Between tests the KF25 port of the leak detector has to be shut vacuum tight and kept clean. The operator opens the clamp, lifts this cap off by hand and later puts it back, many times a shift.

Measured from the port's face, the cap's sealing face lies 3.9 mm higher. Between them sits a centring ring with an O-ring 28 x 5. The ring's lip, 26 mm across, stands 2 mm into the cap. The joint follows ISO 2861: outside 40 mm, recess 26.2 x 2.5 mm, rim 3 mm, clamping taper 15°. The clamp has a bore of 31.5 mm and ends 9.95 mm above the port's face; the cap should not stand above it.

Inside there is high vacuum, outside the air of a workshop, 0 to 40 °C, with damp parts about. 600 a year.

The cap is a blank KF25 flange that is handled all day, so its sealing face has to resist knocks and damp. I turn it from 304L bar, polish it and passivate it.

Face, recess and taper follow the standard. The recess, 26.2 x 2.5 mm, takes the ring's 26 mm lip with 0.1 mm all round and 0.5 mm at its end, so the lip centres the cap but never holds it off the seal.

Behind the taper a 28 mm boss passes through the clamp's bore. With it the cap is 6 mm thick and ends 9.9 mm above the port's face, just inside the clamp.

That leaves a floor of 3.5 mm. Air at 0.101 MPa on a disc of 13.1 mm radius stresses it by about 1.24 × 0.101 × (13.1 / 3.5)² = 1.8 MPa, so it stays flat and needs no ribs.

The model, in build123d:

```python
"""Inlet cap. Its sealing face lies at z = 0, 3.9 mm above the port's face; the boss points up."""

import math
from build123d import *

KF_D = 40
KF_RECESS = 26.2
KF_RECESS_H = 2.5
KF_RIM = 3
KF_TUBE = 28
KF_TAPER = 15
KF_SLOPE = math.tan(math.radians(KF_TAPER))
KF_BACK = KF_RIM + (KF_D - KF_TUBE) / 2 * KF_SLOPE
Z = (0, 0, 1)
ORIGIN = (0, 0, 0)


def outline(points):
    """A face through corners (u, v) or (u, v, radius)."""
    with BuildSketch(mode=Mode.PRIVATE) as sketch:
        flat = [p[:2] for p in points]
        turn = sum(a[0] * b[1] - a[1] * b[0] for a, b in zip(flat, flat[1:] + flat[:1]))
        Polygon(*(flat if turn > 0 else flat[::-1]), align=None)
        for u, v, r in (p for p in points if len(p) > 2 and p[2]):
            fillet(sketch.vertices().sort_by_distance((u, v, 0))[0], r)
    return sketch.sketch


def turned(points, mode=Mode.ADD, at=ORIGIN):
    """Revolves corners (radius, z) about the upright axis through at."""
    revolve(Pos(at) * (Plane.XZ * outline(points)), Axis(at, Z), mode=mode)


def kf_rim(z=0, way=1):
    """Corners of a KF25 flange from its recess round to its tube; the face lies at z, the tube toward way."""
    return [(d / 2, z + way * h) for d, h in ((KF_RECESS, KF_RECESS_H), (KF_RECESS, 0), (KF_D, 0), (KF_D, KF_RIM), (KF_TUBE, KF_BACK))]


with BuildPart() as p:
    turned([(0, KF_RECESS_H), *kf_rim(), (KF_TUBE / 2, 6, 0.5), (0, 6)])

result = p.part
```
